Each foot of a robot track is levelled on a jack screw and held down to a plate on the concrete; this is that plate, and 600 are needed a year. Take the jack screw's axis as datum, x pointing away from the track. The M20 jack screw presses on the plate's top there. Two M20 studs rise from the plate at y = ±54 mm, and their nuts are tightened to 90 N m against the foot. The foot above covers y = ±120 mm. The track's side stands at x = -47, and its carriage passes overhead as far out as x = -17. At each end of the track a stop reaches out overhead to x = 5, starting 210 mm along y from the last jack screw. Tracks are also joined end to end, without stops between them, and the nearest jack screws across such a joint stand 420 mm apart. M20 chemical anchors must hold the plate to the floor, and are drilled and tightened with the track in place.

The worst load comes from the tightening. At 90 N m each stud pulls with about 90/(0.2 × 0.02) = 22.5 kN, and the jack screw pushes back with 45 kN midway between them. Over the 108 mm span that bends the plate with 1.2 kN m. A section 126 mm wide and 20 mm thick sees 145 MPa, which S235 bears; at 15 mm it would be 257 MPa, and the plate would yield.

Twenty millimetres also give the studs one diameter of thread, so they screw straight into the plate.

The anchors go where a drill can stand upright. Their 24 mm holes lie at y = ±160, 40 mm past the foot's ends, and at x = 23, 40 mm outside the carriage's path. A long bit keeps the drill's body above the foot. The holes' places set the plate's length of 398 mm.

Holes farther out would give the drill more room beside the foot, but the plate wouldn't fit where two tracks join. With holes at y = ±185 and a length of 448 mm, and jack screws 420 mm apart, two plates would overlap by 28 mm, and their nearest anchors would stand 50 mm apart, where M20 chemical anchors want about 100 mm. At an end stop, the outer hole's axis would also be only 31 mm from the stop, too close for the body of a hammer drill. Holes at y = ±160 leave 22 mm between the plates, 100 mm between the anchors and 53 mm from the drill's axis to the stop.

The outline is plasma-cut, with 25 mm corners and edges broken by 0.5 mm, since the plate lies where people walk. The holes are drilled in a jig.

The part in build123d (millimetres):

```python
"""Floor plate. Origin: under the jack screw."""

from build123d import *

CLEAR = {3: 3.4, 4: 4.5, 5: 5.5, 6: 6.6, 8: 9, 10: 11, 12: 13.5, 20: 24}
EDGE_BREAK = 0.5  # on the cut edges of plates and sheets, for hands, cables and paint
JACK_X = 372
STUD_Y = 54
PAD_X, PAD_W, PAD_L, PAD_T, PAD_R = 366, 126, 398, 20, 25
ANCHOR_X, ANCHOR_Y = 395, 160  # 100 from the next track's anchors at a joint

with BuildPart() as plate:
    with BuildSketch():
        with Locations((PAD_X - JACK_X, 0)):
            RectangleRounded(PAD_W, PAD_L, PAD_R)
    extrude(amount=PAD_T)
    chamfer(plate.edges().filter_by(Plane.XY), EDGE_BREAK)
    with Locations((0, -STUD_Y), (0, STUD_Y)):
        Hole(20 / 2)
    with Locations(*[(ANCHOR_X - JACK_X, s * ANCHOR_Y) for s in (-1, 1)]):  # for M20 chemical anchors
        Hole(CLEAR[20] / 2)

result = plate.part
```
